- Pointed trim for a toy robot, one on the deck and one on the spoiler. It gives a fierce outline and carries nothing.
- It stands on an upright cross axle stub, 4.7 mm over the tips with 1.8 mm arms, which rises 7.8 mm from the surface the trim lies on.
- On the deck, a round stud 4.8 mm across also rises 1.8 mm from that surface, 8 mm from the stub's axis, under the trim.
- It should reach at least 15 mm beyond the stub's axis.
- Children of eight and up: no sharp point.
- It must pull off by hand and survive a fall from a table.
- 200,000 a year.

A round barrel, 7.4 mm across at its top and 7.8 mm high, takes the stub over its full length. From it a rounded body runs out 20 mm, falling from 7.4 mm high to 1.1 mm. The tip is still 2 mm wide there, so it looks pointed but ends blunt.

Solid, the thick end would sink as it cools. I hollow the body from its flat side to a 1 mm wall, and the mould then opens straight up and down. The hollow also has to take in the deck's stud, and by itself it is too tight for it. There it is about 4.8 mm wide at the flat side, but only about 4.6 mm at the stud's top, 1.8 mm up, so the 4.8 mm stud would jam by about 0.2 mm. So the hollow has a round relief on the stud's axis, 5 mm across and 2 mm deep from the flat side. It clears the stud by 0.1 mm all round and 0.2 mm above, and leaves about 0.8 mm of wall beside it. The fit still needs checking on the first mouldings.

The cross hole clears the stub, except for two small ribs over the lowest 2.8 mm. They hold it by friction and let it come off by hand. ABS is tough enough for the falls.

CAD program (build123d, mm):

```python
"""Tooth."""

import math
from functools import cache
from build123d import *

M = 8  # one module
BEAM_W = 7.4
BEAM_T = 7.8
LAND = 2.8
AXLE_D, AXLE_ARM = 4.7, 1.8
AXLE_PLAY, RIB_W = 0.1, 0.8  # a cross hole clears its axle all round, but for two ribs
GRIP = 0.03  # of those ribs on one pair of tips: they spring the ring oval, so that a hole slides at 3 to 10 N, with under 10 MPa in its wall
DRAFT = 0.6
TOOTH_ROWS = [(0, 3.6, 7.4), (6, 3.6, 7.1), (11, 3.2, 5.8), (15, 2.6, 4.1), (18, 1.8, 2.4), (20, 1.0, 1.1)]  # along, half width, height
STUD_ROOM_D, STUD_ROOM_H = 5.0, 2.0  # clears the deck's stud, 4.8 across and 1.8 high, one module along
SLOPE = math.tan(math.radians(DRAFT))


@cache
def cross(play=AXLE_PLAY, grips=True):
    """Section of a cross hole with its two gripping ribs; with no play and no grip, of an axle."""
    with BuildSketch() as section:
        Rectangle(M, AXLE_ARM + play)
        Rectangle(AXLE_ARM + play, M)
        Circle((AXLE_D + play) / 2, mode=Mode.INTERSECT)
        if grips:
            with BuildSketch(mode=Mode.SUBTRACT):
                Rectangle(RIB_W, M)
                Circle((AXLE_D - GRIP) / 2, mode=Mode.SUBTRACT)
    return section.sketch


@cache
def turned(*profile):
    """A body of revolution about z from its (radius, z) corners."""
    with BuildPart() as body:
        with BuildSketch(Plane.XZ):
            Polygon(*profile, align=None)
        revolve()
    return body.part


@cache
def cross_hole(below=M / 2, above=M / 2):
    """Cross hole along z for a straight pull: a land with the ribs about z = 0, and draft out to each mouth."""
    with BuildPart() as hole:
        extrude(cross(), amount=LAND / 2, both=True)
        for way, length in ((-1, below), (1, above)):
            if length > LAND / 2:
                extrude(Pos(0, 0, way * LAND / 2) * cross(grips=False), amount=way * (length - LAND / 2), taper=-DRAFT)
    return hole.part


def post(d, height):
    """Round boss or core pin on z = 0, d across at its tip; a negative height hangs down."""
    return turned((0, 0), (d / 2 + abs(height) * SLOPE, 0), (d / 2, height), (0, height))


def tooth_body(wall, rows):
    with BuildPart() as body:
        for along, half, height in rows:
            with BuildSketch(Plane.YZ.offset(along)):
                with BuildLine():
                    side, top = half - wall, height - wall
                    Bezier((-side, 0), (-side * 0.9, top * 0.8), (-side * 0.75, top), (0, top))
                    Bezier((0, top), (side * 0.75, top), (side * 0.9, top * 0.8), (side, 0))
                    Line((side, 0), (-side, 0))
                make_face()
        loft()
    return body.part


@cache
def make_tooth():
    """Pointed trim on a cross hole; its flat side is z = 0."""
    with BuildPart() as tooth:
        add(tooth_body(0, TOOTH_ROWS))
        add(post(BEAM_W, BEAM_T))
        add(Pos(0, 0, -0.01) * tooth_body(1.0, [(4.6, 3.6, 7.1), *TOOTH_ROWS[2:4], (17, 2.05, 2.9)]), mode=Mode.SUBTRACT)
        add(Pos(M, 0, -1) * post(STUD_ROOM_D, STUD_ROOM_H + 1), mode=Mode.SUBTRACT)  # relief for the deck's stud
        add(Pos(0, 0, LAND / 2) * cross_hole(0, M), mode=Mode.SUBTRACT)
    return tooth.part


result = make_tooth()
```
